The top of a wall-hung control box is needed, 60 a year. The box's back and sides are one bent strip of 1.2 mm steel, 540 mm wide and 390 mm deep outside, with 25 mm lips turned inward at the front. The top must close this strip flush with its upper edge and carry the same lip across the front, because the door's foam seal presses on it all round. The door has a peg that sits 2 mm under this lip and stops the shut door from being lifted off its hinges. A motor cable comes in from above through an M20 gland, 150 mm to the left of the middle, seen from the front, and 165 mm from the back. Spatter and dust fall on it.

This is a lid that gets welded in, so fit matters more than strength. I use the same 1.2 mm DC01 as the strip: equal sheets weld evenly at the corner seams, and the box is coated as one piece.

The panel lies inside the strip. It is 537.3 mm wide, the 540 mm less two walls and 0.3 mm of seam play. It drops in without forcing, and the gap is small enough to weld shut.

One bend makes the front lip, 25 mm high and 489.7 mm long, so that it fits between the side lips with the same play. It gives the seal a flat face in line with theirs, stiffens the front edge and blocks the door's peg. The corners beside the bend are relieved, so the fold doesn't tear the panel. Each relief leaves an opening of 2 by 2.5 mm behind the side lip, and dust and spatter would fall through it into the box. I have both filled when the corner seams are welded, with filler rod over a copper bar held inside, because the gap is wider than the sheet is thick. They are ground flush before the box is coated.

The only hole is 20.5 mm, for the M20 gland. It is laser-cut with the outline, which leaves no drilling.

CAD program (build123d, mm):

```python
"""Box roof, drawn upside down: its upper face is z = 0, and the lip points to +z, which is down in the box.
x = 0 is the box's middle, with +x to the right seen from the front; y = 0 is the outside of its back."""

import math
from build123d import *

Y = Vector(0, 1, 0)
Z = Vector(0, 0, 1)
CUT = Mode.SUBTRACT
BOX_W = 540
BOX_D = 390
BOX_T, BOX_R, BOX_LIP, SEAM = 1.2, 1.5, 25, 0.3
GLAND_D = 20
ROOF_GLAND = (-150, 165)  # across the box, and from its back


def outline(points, plane=Plane.XY):
    """A sketch of straight sides that faces the way its plane does."""
    turn = sum(a[0] * b[1] - b[0] * a[1] for a, b in zip(points, [*points[1:], points[0]]))
    with BuildSketch(plane) as sketch:
        Polygon(*(points if turn > 0 else points[::-1]), align=None)
    return sketch.sketch


def folded(outside, inside, t, r, plane):
    """The section of a bent sheet, from the sharp corners of its outer and its inner face."""
    with BuildSketch(plane) as sketch:
        add(outline([*outside, *inside[::-1]]))
        for side, radius in ((inside, r), (outside, r + t)):
            fillet([v for v in sketch.vertices() if any(math.dist((v.X, v.Y), p) < 0.01 for p in side[1:-1])], radius)
    return sketch.sketch


def flange(edge, out, length, height, t, r):
    """Adds a flange that is folded up from a sheet on z = 0. edge: the middle of its outer face; out: the way that this faces."""
    plane = Plane(origin=edge, x_dir=out, z_dir=out.cross(Z))
    root = -(r + t + 1)
    extrude(folded([(root, 0), (0, 0), (0, height)], [(root, t), (-t, t), (-t, height)], t, r, plane), length / 2, both=True)


END_W, END_LIP_L = BOX_W - 2 * BOX_T - SEAM, BOX_W - 2 * BOX_LIP - SEAM
END_D, END_RELIEF = BOX_D - 2 * BOX_T - SEAM, (2, BOX_T + BOX_R + 1)  # the reliefs are filled with weld once the roof is in the strip
ROOF_HOLES = [ROOF_GLAND]


def box_end_flat(glands):
    """The part of the roof that stays flat: y runs from the back of the box to the lip."""
    with BuildSketch() as sketch:
        with Locations((0, BOX_T + END_D / 2)):
            RectangleRounded(END_W, END_D, BOX_R)
        with Locations((0, BOX_D)):
            Rectangle(END_LIP_L + 2 * END_RELIEF[0], 2 * END_RELIEF[1], mode=CUT)
        with Locations(glands):
            Circle((GLAND_D + 0.5) / 2, mode=CUT)
    return sketch.sketch


glands = ROOF_HOLES

with BuildPart() as part:
    extrude(box_end_flat(glands), BOX_T)
    flange((0, BOX_D, 0), Y, END_LIP_L, BOX_LIP, BOX_T, BOX_R)

result = part.part
```
